We need a stub that carries the free end of an aluminium plate-lifting cam in a ball bearing; a motor shaft carries and drives the other end.

Measure from the cam's back face. Into the cam runs a reamed 8.00 mm bore with a 3 mm keyway along it, free for 25 mm before the motor shaft's end. Outwards, a 608 bearing (bore 8, width 7, inner ring 12.5 mm across) has its near face at 14.6 mm. The stub must set that distance and touch only the inner ring.

The bearing's share of the load is 24 N, at up to 40 turns a minute, in both directions. The stub passes on no drive torque. It works in a dry laboratory at 4 to 40 °C, and nobody will service the joint. Two go in each machine, so 500 a year.

The stub has three jobs in a row: grip the cam, keep the distance, seat the bearing. A single turned piece of stainless 303 does them all, cuts freely and needs no coating that would upset the fits.

The cam end is 8.03 mm, a 0.03 mm press in the 8.00 bore. It is 12 mm long, one and a half diameters, with a 0.7 mm lead-in so that it starts straight.

A 12 mm collar, 14.6 mm long, stops against the cam and then against the bearing. It stays inside the 12.5 mm inner ring, so it cannot rub on the outer one.

The bearing seat is 8.006 mm, a light press, and 7 mm long to match the bearing, with its last 0.5 mm tapered.

Bending is small: 24 N x 18.1 mm on an 8 mm section gives 9 MPa. The fits set the diameter, not the strength.

CAD program (build123d, mm):

```python
"""Cam journal."""

from build123d import *

BULKHEAD_T = 6
BULKHEAD_Y = 30
CAM_BACK = -12.4


def turned(*corners, mode=Mode.ADD, place=Pos()):
    """Revolves an outline of (radius, z) about z."""
    face = Face(Wire.make_polygon([(r, 0, z) for r, z in corners]))
    add(Solid.revolve(face, 360, Axis.Z).moved(place), mode=mode)


JOURNAL_COLLAR = BULKHEAD_Y - BULKHEAD_T / 2 + CAM_BACK
JOURNAL = [(3.6, -12), (4.015, -11.3), (4.015, 0), (6, 0), (6, JOURNAL_COLLAR), (4.003, JOURNAL_COLLAR), (4.003, JOURNAL_COLLAR + 6.5), (3.6, JOURNAL_COLLAR + 7)]  # pressed into the cam; k5 in the 608 bearing
outline = JOURNAL

with BuildPart() as piece:
    turned((0, outline[0][1]), *outline, (0, outline[-1][1]))

result = piece.part
```
